- Fixed foot of a floor-standing welding robot; it carries the swivel reducer and lets the cables in. 300 a year.
- Datum: swivel axis at floor level, x forward, z up.
- Floor: four M16 anchors on a 320 mm square; two 12 mm pins at x 170, y ±132.
- Reducer: its fixed carrier has a 176 mm pilot, end face at z 136, and nine M12 threads on 142 mm, reached from below. Its case, up to 250 mm across and down to z 146, turns round it. An 8 mm dowel clocks the carrier at radius 71, 180° from x. Its grease rises through a 6 mm passage at radius 78, 100° from x, fed from an M14 port in the base's wall.
- Cable sleeve: 65 mm, through the centre, with a 94 mm flange below. Beside it a cable clamp, 16 × 76 × 60 mm, hangs at x −112, y −10 on two M6 screws 62 mm apart, and an M5 earth lug sits at x −112, y 52.
- Turret above: skirt at z 188. A stop lug at radius 194 to 218 reaches down to z 167 and meets a 50 mm buffer on a 30 × 65 mm pin at x −212. At the swivel's zero a 6 mm pin drops through the skirt into the base, at radius 209, 160° from x.
- Connector plate at the rear: 228 × 110 mm.
- Tilt: 2,450 N m working, 4,900 in an emergency stop.
- Hosed down; no water may stand round the reducer. The underside is closed by a 3 mm cover on a gasket, 0.8 mm when squeezed, with M4 heads 2.2 mm high.

The tilt sets the shape: a broad foot and a thick drum. In an emergency stop with the arm over a corner, one anchor sees about 4,900 / (0.32 × √2) = 10.8 kN. The foot is 382 mm square and 24 mm thick.

Ductile iron, sand cast, gives stiffness and takes the stop's blows without a costly tool. One core forms the cable room and the connector window.

The carrier sits in a 4 mm deep H7 recess on a web 24 mm thick, with its screws coming up from below. Above the web a 296 mm room clears the turning case. Two 12 mm drains, falling 8°, empty it.

The tail's top stays at z 160, 7 mm under the passing lug. The stop pin sits 42 mm deep in a boss under that roof.

Reliefs 3 mm deep under three edges make the foot stand on its corners and on the tail's two sides. The cover lies in a 7 mm rebate: 3 + 0.8 + 2.2 = 6 mm, so its screws clear the floor.

The model, in FreeCAD:

```python
"""Base."""

import math
import FreeCAD as App
import Part
from FreeCAD import Vector

STOCK = 3  # left on cast faces that are machined
DRAFT = 1.5
LEAD_IN = 0.5


def plane_at(origin, x_dir, z_dir):
    x_dir, z_dir = Vector(*x_dir), Vector(*z_dir)
    return App.Placement(Vector(*origin), App.Rotation(x_dir, z_dir.cross(x_dir), z_dir, "ZXY"))


def side(y, x=0, z=0):
    """A plane across y that looks toward -y; its sketch axes are x and z."""
    return plane_at((x, y, z), (1, 0, 0), (0, -1, 0))


def top(z, x=0, y=0):
    return plane_at((x, y, z), (1, 0, 0), (0, 0, 1))


def under(z, x=0, y=0):
    """A plane across z that looks down; its sketch axes are x and -y."""
    return plane_at((x, y, z), (1, 0, 0), (0, 0, -1))


def polar(radius, angle):
    return radius * math.cos(math.radians(angle)), radius * math.sin(math.radians(angle))


def ring_of(pcd, count, start=0):
    return [polar(pcd / 2, start + 360 * k / count) for k in range(count)]


def corners_of(width, height):
    return [(u * width / 2, v * height / 2) for u, v in ((1, 1), (-1, 1), (-1, -1), (1, -1))]


def oblong(u0, u1, v0, v1, r):
    """The four corner circles of a rounded rectangle."""
    return [(u1 - r, v1 - r, r), (u0 + r, v1 - r, r), (u0 + r, v0 + r, r), (u1 - r, v0 + r, r)]


def grown(circles, by):
    return [(u, v, r + by) for u, v, r in circles]


def mirrored(circles):
    return [(u, -v, r) for u, v, r in reversed(circles)]


def slope(height, angle=DRAFT):
    return abs(height) * math.tan(math.radians(angle))


H7 = "H7"
PITCH = {4: 0.7, 5: 0.8, 6: 1, 14: 2}
CLEAR = {12: 13.5}


# Holes are listed as (plane, spots, d, depth, kind, head, above, run)
def tapped(plane, spots, m, depth, above=0, run=0):
    return (plane, spots, m, depth, "tapped", None, above, run)


def radial(radius, angle, z, dip=0):
    """A plane that looks away from the z axis, and down by dip."""
    level, down = polar(1, dip)
    return plane_at((*polar(radius, angle), z), (*polar(1, angle + 90), 0), (*polar(level, angle), -down))


J1_REDUCER = {"output": 176, "output_z": 55, "out_pcd": 142, "out_n": 9, "out_m": 12}  # its bearing takes 2450 N m of tilt in work and 4900 in an emergency stop
DRIVEN = 0.04  # the grip of an R7 hole on an m6 stop pin
FOOT, FOOT_T, FOOT_R = 382, 24, 24
BASE_TOP, BASE_TOP_D = 182, 364
BASE_WAIST, BASE_WAIST_R = 372, 112  # the rounded square from which the cone rises
TAIL_X, TAIL_W, TAIL_TOP, TAIL_SLOPE = -336, 262, 160, 20
FRONT_NOTCH = [(215, 215, 5), (112, 215, 5), (142, 143, 24), (215, 131, 12)]  # room round the anchors
REAR_NOTCH = [(-215, 215, 5), (-215, 152, 12), (-150, 152, 14), (-122, 215, 5)]
FACET = [(55, 195), (135, 151), (135, 215)]  # the flat beside each front anchor, which runs out upward in the cone
BUTTRESS = {FOOT_T - 4: [(50, 184), (64, 189), (130, 166), (130, 136), (50, 165)], 76: [(74, 175), (88, 179), (129, 162), (129, 132), (74, 155)],
            132: [(106, 153), (114, 153), (128, 144), (128, 128), (106, 140)]}  # a bevelled rib slants up across it
FOOT_RELIEF = (180, 3)  # under three edges, so that the foot stands on its corners: width and depth
BASE_ROOM_D, BASE_FLOOR = 296, (112, 140)
J1_Z = 191
CARRIER_Z = J1_Z - J1_REDUCER["output_z"]
SLEEVE_D = 65
BASE_CLAMP, BASE_CLAMP_AT = (16, 76, 60), (-112, -10)
BUFFER_X = -212
BUFFER_D = 50
STOP_PIN, STOP_SOCKET, STOP_BOSS = (30, 65), 42, (62, 54)  # the buffer's pin, and the depth of its socket in a boss under the tail's roof
ZERO_PIN_AT, ZERO_PIN = polar(209, 160), 6  # at J1's zero a pin drops through the skirt into the base
TAIL_FACE = plane_at((TAIL_X + slope(TAIL_TOP / 2, TAIL_SLOPE), 0, TAIL_TOP / 2), (0, 1, 0), (-polar(1, TAIL_SLOPE)[0], 0, polar(1, TAIL_SLOPE)[1]))
TAIL_WINDOW = oblong(-98, 98, -34, 34, 12)
ANCHORS = (under(0), corners_of(320, 320), 18, FOOT_T + 1, "drilled", 19)  # M16 anchors
FOOT_PINS = (under(0), [(170, 132), (170, -132)], 12, FOOT_T + 1, "reamed", 12.6)
FOOT_MOUTHS = [(top(FOOT_T), spots, d, 1, "drilled", head) for _, spots, d, _, _, head in (ANCHORS, FOOT_PINS)]  # their upper edges are broken too
SLEEVE_TAPS = tapped(under(BASE_FLOOR[0]), ring_of(82, 4, 45), 5, 10)
TAIL_TAPS = tapped(TAIL_FACE, [*corners_of(208, 90), (0, 45), (0, -45)], 5, 10)
STOP_FACE = top(TAIL_TOP - 2, BUFFER_X)
STOP_BORE_D = STOP_PIN[0] - DRIVEN
STOP_BORE = (STOP_FACE, [(0, 0)], STOP_BORE_D, STOP_SOCKET, "bored")
CLAMP_FACE = under(BASE_FLOOR[0], *BASE_CLAMP_AT)
BASE_CLAMP_TAPS = tapped(CLAMP_FACE, [(0, way * (BASE_CLAMP[1] / 2 - 7)) for way in (1, -1)], 6, 12)
EARTH_FACE = under(BASE_FLOOR[0], -112, 52)
BASE_EARTH_TAP = tapped(EARTH_FACE, [(0, 0)], 5, 8)  # the casting's own stud, on a bare spot face
J1_PORT = (78, 100)
J1_PORT_D = 6
J1_PORT_Z = 124
J1_INLET = tapped(radial(BASE_TOP_D / 2, J1_PORT[1], J1_PORT_Z), [(0, 0)], 14, 16, 8, BASE_TOP_D / 2 - J1_PORT[0] + J1_PORT_D)
WELL_DRAINS = [(radial(BASE_TOP_D / 2, a, BASE_FLOOR[1] - 5, 8), [(0, 0)], 12, 48, "pointed", None, 16) for a in (70, 125)]  # water runs out from round the reducer
REBATE_R = 165
REBATE_HALF = 117
REBATE_DEPTH = 7
BASE_COVER_TAPS = tapped(under(REBATE_DEPTH), [*[polar(157.5, 33 * k) for k in range(-4, 5)], *[(x, way * 110) for x in (-178, -250, -323.5) for way in (1, -1)],
                                               (-323.5, 37), (-323.5, -37)], 4, 9)
CARRIER_HOLES = (under(BASE_FLOOR[0]), ring_of(J1_REDUCER["out_pcd"], J1_REDUCER["out_n"]), CLEAR[J1_REDUCER["out_m"]], BASE_FLOOR[1] - BASE_FLOOR[0] + 1)


def tangents(circles):
    """A band laid anticlockwise round circles (u, v, r), with r < 0 for a hollow: for each, where it runs on, its middle, and where it runs off."""
    normals = []
    for (u, v, r), (u2, v2, r2) in zip(circles, circles[1:] + circles[:1]):
        normals.append(math.atan2(v2 - v, u2 - u) - math.acos((r - r2) / math.hypot(u2 - u, v2 - v)))
    arcs = []
    for (u, v, r), on, off in zip(circles, normals[-1:] + normals[:-1], normals):
        sweep = (off - on) % math.tau if r >= 0 else -((on - off) % math.tau)
        arcs.append([Vector(u + r * math.cos(a), v + r * math.sin(a), 0) for a in (on, on + sweep / 2, off)])
    return arcs


def outline(runs, plane):
    """The closed wire through corners [point] and arcs [start, middle, end], joined by lines."""
    runs = [[plane.multVec(p) for p in run] for run in runs]
    edges = []
    for run, following in zip(runs, runs[1:] + runs[:1]):
        if len(run) == 3:
            edges.append(Part.Arc(*run).toShape())
        edges.append(Part.LineSegment(run[-1], following[0]).toShape())
    return Part.Wire(edges)


def band(circles, plane):
    """The closed outline of lines and arcs round those circles."""
    return outline([arc if r else arc[:1] for (_, _, r), arc in zip(circles, tangents(circles))], plane)


def prism(circles, plane, z0, z1):
    start = plane * App.Placement(Vector(0, 0, z0), App.Rotation())
    return Part.Face(band(circles, start)).extrude(plane.Rotation.multVec(Vector(0, 0, z1 - z0)))


def round_rim(solid, r, z):
    """Rounds the edges that lie at height z."""
    return solid.makeFillet(r, [e for e in solid.Edges if abs(e.CenterOfMass.z - z) < 0.01])


def turned(profile, plane=App.Placement()):
    """The solid of a closed half section (diameter, z), or (diameter, z, corner radius), about the plane's normal."""
    spots = [Vector(p[0] / 2, 0, p[1]) for p in profile]
    runs = []
    for p, spot, before, after in zip(profile, spots, spots[-1:] + spots[:-1], spots[1:] + spots[:1]):
        if len(p) > 2:
            r = p[2]
            u, v = (before - spot).normalize(), (after - spot).normalize()
            half = u.getAngle(v) / 2
            inward = (u + v).normalize()
            runs.append([spot + u * (r / math.tan(half)), spot + inward * (r / math.sin(half) - r), spot + v * (r / math.tan(half))])
        else:
            runs.append([spot])
    return Part.Face(outline(runs, plane)).revolve(plane.Base, plane.Rotation.multVec(Vector(0, 0, 1)), 360)


def bore_of(plane, steps, above=STOCK):
    """The room of a stepped bore, with lead-ins on its fits; steps: (diameter, depth), with H7 behind those that fit."""
    z = above + 1
    profile = [(0, z)]
    for k, (d, depth, *fit) in enumerate(steps):
        if fit:
            mouth = z if k else 0
            profile.append((d + 2 * LEAD_IN, z))
            if not k:
                profile.append((d + 2 * LEAD_IN, mouth))
            profile.append((d, mouth - LEAD_IN))
        else:
            profile.append((d, z))
        z = -depth
        profile.append((d, z))
    return turned([*profile, (0, z)], plane)


def mouth_of(plane, d):
    """The lead-in of a bore that is cut from its other end."""
    return turned([(0, 0), (d + 2 * LEAD_IN, 0), (d - 2 * LEAD_IN, -2 * LEAD_IN), (0, -2 * LEAD_IN)], plane)


def holes_of(plane, spots, d, depth, kind="drilled", head=None, above=0, run=0):
    end = -depth
    mouth = [(head, 0), (d, (d - head) / 2)] if head else [(d, above)]
    if kind == "tapped":
        core, run_out = d - PITCH[d], min(end - 2.5 * PITCH[d], -run)
        foot = [(core, end), (core, run_out), (0, run_out - 0.3 * core if run else run_out)]
    else:
        foot = [(0, end - 0.3 * d if kind == "pointed" else end)]
    profile = [(0, above), *mouth, (d, end), *foot]
    return [turned(profile, App.Placement(plane.multVec(Vector(*spot, 0)), plane.Rotation)) for spot in spots]


def polygon(points):
    points = [Vector(*p) for p in points]
    return Part.makePolygon(points + points[:1])


def base_skin():
    half, waist, crown = FOOT / 2, BASE_WAIST / 2, BASE_TOP_D / 2
    low, high, lean = TAIL_X - slope(STOCK, TAIL_SLOPE) - STOCK, TAIL_X + slope(TAIL_TOP, TAIL_SLOPE) - STOCK, slope(TAIL_TOP, 3)
    skin = Part.makeLoft([band(oblong(-waist, waist, -waist, waist, BASE_WAIST_R), top(FOOT_T - 4)),
                          band(oblong(-crown, crown, -crown, crown, crown - 6), top(BASE_TOP))], True, True)
    skin = round_rim(skin, 6, BASE_TOP)
    for way in (1, -1):
        skin = skin.cut(Part.makeLoft([polygon([(x, way * (y - slope(z, 2)), z) for x, y in FACET]) for z in (0, BASE_TOP + 5)], True, True))
        skin = skin.fuse(Part.makeLoft([polygon([(x, way * y, z) for x, y in corners]) for z, corners in BUTTRESS.items()], True, False, False, 8))
    for notch in (FRONT_NOTCH, mirrored(FRONT_NOTCH), REAR_NOTCH, mirrored(REAR_NOTCH)):
        skin = skin.cut(Part.makeLoft([band(notch, top(0)), band(grown(notch, 6), top(BASE_TOP + 5))], True, True))
    sole = oblong(-half, half, -half, half, FOOT_R)
    foot = Part.makeLoft([band(sole, top(-STOCK)), band(grown(sole, -slope(FOOT_T + STOCK)), top(FOOT_T))], True, True)
    skin = skin.fuse(round_rim(foot, 4, FOOT_T))
    tail = Part.makeLoft([band(oblong(low, -100, -TAIL_W / 2, TAIL_W / 2, 10), top(-STOCK)),
                          band(oblong(high, -104, lean - TAIL_W / 2, TAIL_W / 2 - lean, 10), top(TAIL_TOP))], True, True)
    skin = skin.fuse(round_rim(tail, 8, TAIL_TOP))
    return skin.cut(turned([(0, BASE_FLOOR[1]), (BASE_ROOM_D, BASE_FLOOR[1], 8), (BASE_ROOM_D + 4, BASE_TOP + 1), (0, BASE_TOP + 1)]))


def base_room():
    roof, wall = BASE_FLOOR[0] - STOCK, 16
    tail = [(TAIL_X + wall - slope(30, TAIL_SLOPE), -30, 0), (-100, -30, 0), (-100, roof - 8, 0), (-172, roof + 2, -10), (-192, TAIL_TOP - 24, 10),
            (TAIL_X + wall + slope(TAIL_TOP - 24, TAIL_SLOPE) + 10, TAIL_TOP - 24, 10)]
    room = turned([(0, -30), (BASE_ROOM_D + 6, -30), (BASE_ROOM_D, roof, 10), (0, roof)])
    room = room.fuse(prism(tail, side(0), -104, 104))
    room = room.fuse(prism(TAIL_WINDOW, TAIL_FACE, -wall - 6, STOCK + 12))
    room = room.fuse(Part.makeCylinder(SLEEVE_D / 2 - STOCK, BASE_FLOOR[1] - roof + 10, Vector(0, 0, roof - 5)))
    return room.cut(turned([(0, -STOP_BOSS[1]), (STOP_BOSS[0], -STOP_BOSS[1], 8), (STOP_BOSS[0] + 4, 0), (0, 0)], STOP_FACE))


def make_base():
    faces = [
        # foot
        prism(oblong(TAIL_X - 8, FOOT / 2 + 2, -FOOT / 2 - 2, FOOT / 2 + 2, 10), under(0), 0, STOCK + 1),
        # inside
        bore_of(under(BASE_FLOOR[0]), [(170, 0)]),
        mouth_of(under(BASE_FLOOR[0]), SLEEVE_D),
        prism(oblong(-12, 12, -BASE_CLAMP[1] / 2 - 4, BASE_CLAMP[1] / 2 + 4, 9), CLAMP_FACE, 0, STOCK + 1),
        bore_of(EARTH_FACE, [(26, 0)]),
        bore_of(under(0), [(2 * REBATE_R, REBATE_DEPTH)], 0),
        prism(oblong(TAIL_X - 12, -100, -REBATE_HALF, REBATE_HALF, 9), under(REBATE_DEPTH), 0, REBATE_DEPTH + 1),
    ]
    for a in (-90, 0, 90):
        plane = under(FOOT_RELIEF[1]) * App.Placement(Vector(0, 0, 0), App.Rotation(Vector(0, 0, 1), a))
        faces.append(prism(oblong(128, FOOT / 2 + 10, -FOOT_RELIEF[0] / 2, FOOT_RELIEF[0] / 2, 9), plane, 0, FOOT_RELIEF[1] + 1))
    faces += [
        # top
        bore_of(top(BASE_FLOOR[1]), [(J1_REDUCER["output"], BASE_FLOOR[1] - CARRIER_Z, H7), (SLEEVE_D, BASE_FLOOR[1] - BASE_FLOOR[0] + 1, H7)], 0),
        bore_of(STOP_FACE, [(BUFFER_D + 2, 0)], 2),
        mouth_of(STOP_FACE, STOP_BORE_D),
        # tail
        prism(oblong(-TAIL_W / 2 - 2, TAIL_W / 2 + 2, -92, 92, 5), TAIL_FACE, 0, STOCK + 1),
    ]
    drillings = [
        ANCHORS,
        # inside
        SLEEVE_TAPS, CARRIER_HOLES, FOOT_PINS, BASE_CLAMP_TAPS, BASE_EARTH_TAP, BASE_COVER_TAPS,
        # top
        STOP_BORE,
        (top(CARRIER_Z), [polar(J1_REDUCER["out_pcd"] / 2, 180)], 8, 10, "reamed"),
        (top(TAIL_TOP), [ZERO_PIN_AT], ZERO_PIN, 10, "reamed"),
        (top(CARRIER_Z), [polar(*J1_PORT)], J1_PORT_D, CARRIER_Z - J1_PORT_Z, "pointed"),
        # tail
        TAIL_TAPS,
        # jig
        *FOOT_MOUTHS, J1_INLET, *WELL_DRAINS,
    ]
    base = base_skin().cut(base_room())
    base = base.cut(faces)
    base = base.cut([hole for holes in drillings for hole in holes_of(*holes)])
    return base.removeSplitter()


result = make_base()
Part.show(result)
```
